A corner-sweeping brush on a robot cleaner needs its final gear and upright shaft.

- Duty: 170 rpm at 0.03 N·m, up to 0.15 N·m in a jam. Damp floors, dust, 5 to 40 °C.
- Heights are above the floor, on the brush's axis.
- Bearing: an oil-filled bronze bush, bore 6 mm, from 12.5 to 24.5 mm.
- Gearcase: its floor, at 25.6, can take thrust; the hole in it is 6.6 mm. The side wall is about 16.6 mm from the axis.
- Driving pinion: acetal, 11 teeth, module 0.5, 20°, profile shift +0.35, 18.25 mm from the axis, from 25.8 to 30.2.
- The motor's shaft ends at 30.0 on the same axis.
- Brush hub: hexagonal socket, 4.9 mm across flats at its mouth and narrowing by 0.6° a side, from 12.3 down to 6.6. An ST2.2 × 9.5 screw enters from below, its head seated at 5.
- Quantity: 200,000 a year.

Nylon (PA6) suits this shaft: it is tough when a brush jams, and it runs well on an acetal pinion and in an oiled bush. Its weakness is that it swells in damp air, so the journal must have room.

The upper land is 5.86 mm thick and the lower 5.72 mm, in a 6 mm bore. That leaves 0.14 and 0.28 mm. Between these straight lands the shaft tapers, so it draws out of the mould.

The pinion's distance gives 62 teeth. In a jam they carry 150 / 15.5 = 9.7 N, or about 18 MPa on 3.2 mm of face. The disc lies from 26.2 to 29.4, under the motor's shaft, and is cored from below to a 1.8 mm web. A 9 mm hub rests on the case floor and takes the thrust.

Below the bush a hexagon, 4.8 mm across at its root and tapered like the socket, drives the brush, with a cored hole for its screw. Brush and hub hold the shaft between them with 0.2 mm of end play.

The model, in CadQuery:

```python
"""Side output gear. Its journal runs in the bush on a straight land at each end, with room for the nylon to swell."""

import math
import cadquery as cq

DRAFT = 1
RIB_DRAFT = 0.6
PIN_DRAFT = 0.75
SMALL_PILOT = 1.9
SIDE_STAGES = [(0.5, 11, 62), (0.5, 11, 62)]
PRESSURE, SHIFT, BACKLASH, GEAR_RIM = 20, 0.35, 0.12, 1.5
Z_BRUSH_HUB = 12.3
SMALL_HEX = 4.8


def sin(angle):
    return math.sin(math.radians(angle))


def cos(angle):
    return math.cos(math.radians(angle))


def tan(angle):
    return math.tan(math.radians(angle))


def polar(r, angle):
    return r * cos(angle), r * sin(angle)


def turned(profile):
    """A profile in (radius, z), revolved about the upright."""
    return cq.Workplane("XZ").polyline(profile).close().revolve(360, (0, 0, 0), (0, 1, 0))


def teeth(plane, module, count, shift):
    """An involute spur outline with a tooth on +x."""
    pitch = module * count / 2
    base, root, tip = pitch * cos(PRESSURE), pitch + module * (shift - 1.25), pitch + module * (shift + 0.95)
    involute = lambda r: math.tan(a := math.acos(base / r)) - a
    thick = module * (math.pi / 2 + 2 * shift * tan(PRESSURE)) - BACKLASH / 2
    half = lambda r: math.degrees(thick / 2 / pitch + involute(pitch) - involute(max(r, base)))
    middle = (root + tip) / 2
    outline = plane.moveTo(*polar(root, -half(root)))
    for k in range(count):
        at = 360 * k / count
        if k:
            outline = outline.lineTo(*polar(root, at - half(root)))
        outline = (
            outline.threePointArc(polar(middle, at - half(middle)), polar(tip, at - half(tip)))
            .lineTo(*polar(tip, at + half(tip)))
            .threePointArc(polar(middle, at + half(middle)), polar(root, at + half(root)))
        )
    return outline.close()


def rim_radius(stage):
    """The middle of the rim under a wheel's teeth."""
    return stage[0] * (stage[2] / 2 - 1.25 - SHIFT) - GEAR_RIM / 2


upper, lower, land = 2.93, 2.86, 2.9
module, _, count = SIDE_STAGES[1]

wheel = teeth(cq.Workplane("XY", origin=(0, 0, 26.2)), module, count, -SHIFT).extrude(29.4 - 26.2)

# The ring between the wheel's hub and its rim
web = (
    cq.Workplane("XY", origin=(0, 0, 26.2))
    .circle(rim_radius(SIDE_STAGES[1]) - GEAR_RIM / 2)
    .circle(9 / 2)
    .extrude(27.6 - 26.2)
)

journal = turned([
    (0, 26.2), (4.5, 26.2), (4.5, 25.6), (upper, 25.6), (upper, 25.6 - land),
    (lower, Z_BRUSH_HUB + land), (lower, Z_BRUSH_HUB), (0, Z_BRUSH_HUB),
])

# The hexagon narrows toward its free end
drive = (
    cq.Workplane(cq.Plane(origin=(0, 0, Z_BRUSH_HUB), xDir=(1, 0, 0), normal=(0, 0, -1)))
    .polygon(6, SMALL_HEX / cos(30))
    .extrude(Z_BRUSH_HUB - 6.6, taper=RIB_DRAFT)
)

# A clearance bore from above meets a cored hole for a thread-forming screw from below
bore = turned([
    (0, 29.4), (3.3 / 2, 29.4), (3.3 / 2 - (29.4 - 15.2) * tan(DRAFT), 15.2),
    (SMALL_PILOT / 2 - (15.2 - 6.6) * tan(PIN_DRAFT), 15.2), (SMALL_PILOT / 2, 6.6), (0, 6.6),
])

result = wheel.cut(web).union(journal).union(drive).cut(bore)
```
